Between a reducer's output flange and a robot's upper arm there is a 14 mm gap. The part that fills it passes on the drive's torque and also ends the arm's swing.

- Both neighbours have a 40 mm recess on the axis, 8 deep in the flange and 5 in the arm. Eight M6 screws on a 63 mm circle clamp the stack with 13 kN each. A 6 mm dowel on the same circle, midway between two screws, sets the angle; its radius may scatter.
- Drive torque: 317 N m at peak.
- A fixed stop stands opposite the dowel at mid-swing. Its tip reaches in to 41 mm radius, and its two buffer faces lie on radii at ±35° from its middle, from 38 to 60 mm out. A 2.5 mm chamfer on each buffer's inner edge leaves the face flat from 40.5 mm. The arm must swing 65° each way before contact.
- A blow on one buffer: 12.7 kN at 49 mm radius, or 620 N m.

Yearly need: 240.

Concentricity matters most, so I turn the part from 6061-T6 with a 39.98 mm pilot on each side, then mill the rim. The pilots do the centring. The dowel only clocks, so its hole is a radial slot, 7 × 6.04 mm.

Friction carries 8 × 13 kN × 0.15 × 31.5 mm = 490 N m, more than the drive's peak. In a blow the dowel takes the remaining 130 N m, or 4.1 kN, which is 51 MPa on the slot.

The rim is 92 mm across. Facing the stop it is cut back to 37 mm radius, between two ears at ±80° from the dowel. That opening of 200°, less 70° of stop, gives the 130° of swing. Each ear is 12 mm wide and reaches 60 mm radius. The buffer's flat face presses on 19.5 mm of its length, 14 mm of that beyond the rim. That share, 12.7 × 14 / 19.5 = 9.1 kN, acts at 7 mm, so the ear's root sees 9,100 × 7 / 336 = 190 MPa, eased by a 7 mm fillet. 6061-T6 yields at 240 MPa.

The model, in CadQuery:

```python
"""Hub spacer."""

from math import asin, cos, degrees, radians, sin
import cadquery as cq

MID_Y = -35
ARM_RANGE = (-50, 80)  # the arm's swing in degrees, from buffer to buffer
LEAD_IN = 0.5
SLIP = 0.02  # play of a pilot or pin, off the shaft
CLEAR = {3: 3.4, 4: 4.5, 5: 5.5, 6: 6.6, 8: 9, 10: 11}
PLATE_T = 20
OUTPUT_L = 29
OUTPUT_PCD = 63
PILOT_D, PILOT_L = 40, 5
HUB_SCREWS = 8
DOWEL_ANGLE = 202.5
ARM_T = 24
SPACER_D = 92
SPACER_T = -MID_Y - ARM_T / 2 - (OUTPUT_L - PLATE_T)
SPACER_BORE = 25
DOWEL_SLOT = (7, 6.04)  # radial, through the spacer and blind in the arm
BUFFER_ANGLE = 35
BUFFER_TO = 60
EAR_W, EAR_R, EAR_FILLET, STOP_NOTCH_R, STOP_NOTCH_CORNER = 12, 1.5, 7, 37, 3.5  # the ears stand 14 out of the rim


def polar(r, angle, centre=(0, 0)):
    return centre[0] + r * cos(radians(angle)), centre[1] + r * sin(radians(angle))


def turned(points, angle, centre=(0, 0)):
    return [polar(y, angle + 90, polar(x, angle, centre)) for x, y in points]


def seen_from_below(points):
    return [(x, -y) for x, y in points]


def spacer_flange():
    """The dowel lies on +x; opposite it, the rim is cut back between two ears as far as the stop sweeps."""
    flank = 180 - BUFFER_ANGLE - (ARM_RANGE[1] - ARM_RANGE[0]) / 2
    root = polar(SPACER_D / 2, flank - degrees(asin(2 * EAR_W / SPACER_D)))
    ear = [root, *turned([(BUFFER_TO, -EAR_W), (BUFFER_TO, 0), (STOP_NOTCH_R, 0)], flank)]
    other = seen_from_below(ear)
    flange = (
        cq.Workplane("XY")
        .moveTo(*other[0])
        .threePointArc((SPACER_D / 2, 0), ear[0])
        .polyline(ear[1:], includeCurrent=True)
        .threePointArc((-STOP_NOTCH_R, 0), other[-1])
        .polyline(other[-2:0:-1], includeCurrent=True)
        .close()
        .extrude(SPACER_T)
    )
    for k, radius in enumerate((EAR_FILLET, EAR_R, EAR_R, STOP_NOTCH_CORNER)):
        corners = [cq.selectors.NearestToPointSelector((*side[k], SPACER_T / 2)) for side in (ear, other)]
        flange = flange.edges("|Z").edges(corners[0] + corners[1]).fillet(radius)
    return flange


pilots = (
    cq.Workplane("XY", origin=(0, 0, 1 - PILOT_L))
    .circle((PILOT_D - SLIP) / 2)
    .extrude(SPACER_T + 2 * (PILOT_L - 1))
    .faces("|Z")
    .edges()
    .chamfer(LEAD_IN)
)

# It lies along a radius of the hub.
slot_x = OUTPUT_PCD / 2
dowel_slot = cq.Workplane("XY", origin=(slot_x, 0, 0)).slot2D(*DOWEL_SLOT).extrude(SPACER_T)

spacer = (
    spacer_flange()
    .union(pilots)
    .faces(">Z")
    .workplane(origin=(0, 0, 0))
    .hole(SPACER_BORE)
    .polarArray(OUTPUT_PCD / 2, DOWEL_ANGLE, 360, HUB_SCREWS)
    .hole(CLEAR[6])
    .cut(dowel_slot)
)
spacer = spacer.edges(
    cq.selectors.BoxSelector(
        (slot_x - DOWEL_SLOT[0] / 2 - 1, -DOWEL_SLOT[1] / 2 - 1, SPACER_T - 1),
        (slot_x + DOWEL_SLOT[0] / 2 + 1, DOWEL_SLOT[1] / 2 + 1, SPACER_T + 1),
        boundingbox=True,
    )
).chamfer(LEAD_IN)

result = spacer
```
